A small steering servo has a body in layers. This layer sits between two plastic ones, holds the motor and sheds its heat. Datum: centre of its lower face, x toward the lead.
- Outline 35 × 15 mm, corners 0.8 mm; 11.4 mm high.
- Motor 12 mm across, axis at x = −6.89, to be held here, entering from below; 0.7 W steady, 6.6 W for 2 s.
- Four 1.7 mm clamping screws at (±15.4, ±5.4).
- At both faces, 1.2 mm pegs at (±12.8, ±5.6) locate against this part with 0.1 mm play.
- An 11.4 mm bearing cup at x = 8.2 and a potentiometer spanning x = 0.8 to 15.6 hang inside, with 2 mm posts at (0.3, ±4.85).
- A circuit board, edges at y = ±6.2, presses on the lower face and needs support near x = 10.
- The lead's rubber neck, 5 wide × 3.3 high, at the +x end, in a notch open below; the layer beneath squeezes it to 2.8 to grip the lead.
- Visible: orange that doesn't rub off.
- 20,000 a year.

Heat and colour both point to anodised aluminium. Nearly everything asked for runs straight through the height, so the part is a length of 6063 extrusion, sawn and faced. Only the motor's seat and the lead's notch need milling.

The general wall is 1.2 mm. The seat is 12.04 mm, which leaves a thin gap for adhesive, and 1.48 mm of metal beside the motor. An 8 mm mouth joins the seat to the space at the end wall, so one die core forms both. The screw holes are 1.9 mm channels with 1.2 mm slots to the inside. Closed holes that small would each need their own slender core in the die.

The pegs need no holes: they bear on the side walls and on the corner posts round the screws. Two half-round ribs of 0.8 mm radius at x = 10.5 support the board's edges. A 0.3 mm chamfer at the bottom of the seat leads the motor in.

CAD program (CadQuery, mm):

```python
"""Middle case. Its lower face, the brief's datum, lies at z = 4 here; x and y are the same."""

import cadquery as cq

LENGTH = 35
WIDTH = 15
CORNER = 0.8
BAND_Z = 4
DECK_Z = 15.4
SCREW_X, SCREW_Y = 15.4, 5.4
SCREW_HOLE = 1.9
POST_R = 1.9  # corner posts round the screws
PEG_D = 1.2
PEG_PLAY = 0.1
LEAD_IN = 0.3
CENTRES = [6.75, 6, 6, 8.34]
OUTPUT_X = 8.2
MIDDLE_X = OUTPUT_X - CENTRES[3]
MOTOR_X = MIDDLE_X - CENTRES[0]
BAND_WALL, SEAT_PLAY, SEAT_MOUTH = 1.2, 0.04, 8
CHANNEL_MOUTH, DIE_R = 1.2, 0.4
LEDGE_X, LEDGE_R = 10.5, 0.8  # ribs that the board bears on
PEG_X = SCREW_X - POST_R - PEG_D / 2 - PEG_PLAY
MOTOR_D = 12
GROMMET_NECK = (5, 2.8)
HEIGHT = DECK_Z - BAND_Z
FOOT = (True, True, False)
CORNERS = [(sx, sy) for sx in (-1, 1) for sy in (-1, 1)]


def level(x=0.0, y=0.0):
    return cq.Workplane("XY", origin=(x, y, BAND_Z))


def corner_pads(x, y, radius):
    """Four pads that fill the case's corners beyond x and y."""
    size = 10
    return (
        level()
        .rarray(2 * x + size, 2 * y + size, 2, 2)
        .rect(size, size)
        .extrude(HEIGHT)
        .edges("|Z")
        .fillet(radius)
    )


def room(wall):
    """The inside of the case between its walls and corner posts; this part has no dowels."""
    return (
        level()
        .rect(LENGTH - 2 * wall, WIDTH - 2 * wall)
        .extrude(HEIGHT)
        .cut(corner_pads(SCREW_X - POST_R, SCREW_Y - POST_R, POST_R))
        .edges("|Z")
        .filter(
            lambda e: abs(e.Center().x) > LENGTH / 2 - wall - 0.01
            or abs(e.Center().y) > WIDTH / 2 - wall - 0.01
        )
        .fillet(DIE_R)
    )


def band_voids(seat_d):
    """The voids of the extruded section: a motor seat that opens toward the end wall, four screw channels and the room round two ledges."""
    mouth = MOTOR_D / 2 + 2 * BAND_WALL
    ledges = [(LEDGE_X, s * (WIDTH / 2 - BAND_WALL)) for s in (-1, 1)]
    voids = (
        room(BAND_WALL)
        .cut(level(MOTOR_X).circle(MOTOR_D / 2 + BAND_WALL).extrude(HEIGHT))
        .cut(level().pushPoints(ledges).circle(LEDGE_R).extrude(HEIGHT))
        .union(level(MOTOR_X).circle(seat_d / 2).extrude(HEIGHT))
        .union(level(MOTOR_X - mouth).box(mouth, SEAT_MOUTH, HEIGHT, centered=(False, True, False)))
        .edges("|Z")
        .filter(lambda e: -PEG_X < e.Center().x < PEG_X and abs(e.Center().y) > 1)
        .fillet(DIE_R)
    )
    for sx, sy in CORNERS:
        screw = level(sx * SCREW_X, sy * SCREW_Y)
        channel = screw.transformed(rotate=(0, 0, -sy * (90 + 45 * sx))).box(
            POST_R + DIE_R, CHANNEL_MOUTH, HEIGHT, centered=(False, True, False)
        )
        voids = voids.union(screw.circle(SCREW_HOLE / 2).extrude(HEIGHT)).union(channel)
    return voids


seat_r = (MOTOR_D + SEAT_PLAY) / 2

result = (
    level()
    .rect(LENGTH, WIDTH)
    .extrude(HEIGHT)
    .edges("|Z")
    .fillet(CORNER)
    .cut(band_voids(MOTOR_D + SEAT_PLAY))
    .cut(cq.Workplane(obj=cq.Solid.makeCone(seat_r + LEAD_IN, seat_r, LEAD_IN, cq.Vector(MOTOR_X, 0, BAND_Z))))
    .cut(level(LENGTH / 2).box(3 * BAND_WALL, *GROMMET_NECK, centered=FOOT))
)
```
